This is the side wall of a small robot's head, and one shape should serve left and right. Distances run back from the face plate's inner side and up from the head's lower edge. All neighbours are 2.5 mm thick.

- Face plate: edge notches 15.96 mm long, centred 24 and 52 up.
- Floor: tabs 14 mm long, centred 20 and 49 back, 4.75 up.
- Rear plate: upright tabs 10 mm long, 69.75 back, centred 8.5 and 50 up.
- Lid: it swings through 105° on pins of 3 x 2.5 mm section, on an axis 7 back and 60 up. The lid's top lies just above the wall's 60 mm top edge.
- Lamp module outside: M3 screws at 29 back, 40.5 up, and at 14 back, 30 up. Its lead must enter at 59 back, 30 up, with a plug of 7.6 x 4.5 mm.

Pupils glue the head together. 1,200 a year, indoors.

With every joint at or near the edge of a flat wall, 2.5 mm MDF cut by laser does the whole job, and the same cut works on both sides because nothing is machined into a face.

Two 16 mm fingers at the front fit the face's 15.96 mm notches. The floor and rear slots are likewise 0.04 mm shorter than their tabs, so the box holds together while the glue dries. The wall runs 76 mm back, which leaves 4.9 mm of wood behind the rear plate's slots.

The lid's pin has a diagonal of 3.9 mm, so it turns in a 4.3 mm round hole. That hole is centred on the top edge, where half of it would be open. A round lug, 9 mm in diameter, closes it with 2.35 mm of wood all round.

The lamp's lead enters by a rounded window, 5.5 x 9 mm, which passes the plug. The upper rear corner is clipped by 5 x 3 mm.

The part in CadQuery (millimetres):

```python
"""Head side.

Sizes named Y run back, along the sketch's x; sizes named Z run up, along its y.
Y = 0 lies 1 mm behind the face plate's inner side, so a distance back from that side is Y + 1."""

import cadquery as cq

T = 2.5  # MDF sheet
PLAY = 0.2  # of a sheet's thickness in its slot
SLOT = T + PLAY
GRIP = 0.04  # a glued tab is this much longer than its slot
LEAD_IN = 0.4  # chamfer on a tab's corners
M3_CLEAR = 3.2
HEAD_H = 60
FACE_Y = -3.5
REAR_Y = 67.5
SIDE_END = 75
FLOOR_Z = 3.5
FLOOR_TAB, FLOOR_TABS_Y = 14, (19, 48)
FINGER, FINGERS_Z = 16, (24, 52)
REAR_TAB, REAR_TABS_Z = 10, (FLOOR_Z + 5, 50)
SIDE_CLIP = (5, 3)
HINGE_Y = 6
HINGE_LUG_D = 9
HINGE_HOLE = 4.3
CHEEK_Y, CHEEK_Z = 28, 30  # middle of a lamp module
CHEEK_WINDOW, CHEEK_WINDOW_Y = (5.5, 9), 58
MODULE_SIDE = 10.5
MODULE_TIP = 15

front = FACE_Y + T

fingers = (
    cq.Workplane("XY")
    .pushPoints([(front - T / 2, z) for z in FINGERS_Z])
    .rect(T, FINGER)
    .extrude(T)
    .edges("|Z and <X")
    .chamfer(LEAD_IN)
)
hinge_lug = cq.Workplane("XY").center(HINGE_Y, HEAD_H).circle(HINGE_LUG_D / 2).extrude(T)
window = (
    cq.Workplane("XY")
    .center(CHEEK_WINDOW_Y, CHEEK_Z)
    .rect(*CHEEK_WINDOW)
    .extrude(T)
    .edges("|Z")
    .fillet(1)
)

side = (
    cq.Workplane("XY")
    .polyline([
        (front, 0),
        (SIDE_END, 0),
        (SIDE_END, HEAD_H - SIDE_CLIP[1]),
        (SIDE_END - SIDE_CLIP[0], HEAD_H),
        (front, HEAD_H),
    ])
    .close()
    .extrude(T)
    .union(fingers)
    .union(hinge_lug)
    .pushPoints([(HINGE_Y, HEAD_H)])
    .circle(HINGE_HOLE / 2)
    .cutBlind(T)
    .pushPoints([(y, FLOOR_Z + T / 2) for y in FLOOR_TABS_Y])
    .rect(FLOOR_TAB - GRIP, SLOT)
    .cutBlind(T)
    .pushPoints([(REAR_Y + T / 2, z) for z in REAR_TABS_Z])
    .rect(SLOT, REAR_TAB - GRIP)
    .cutBlind(T)
    .pushPoints([(CHEEK_Y, CHEEK_Z + MODULE_SIDE), (CHEEK_Y - MODULE_TIP, CHEEK_Z)])
    .circle(M3_CLEAR / 2)
    .cutBlind(T)
    .cut(window)
)

result = side
```
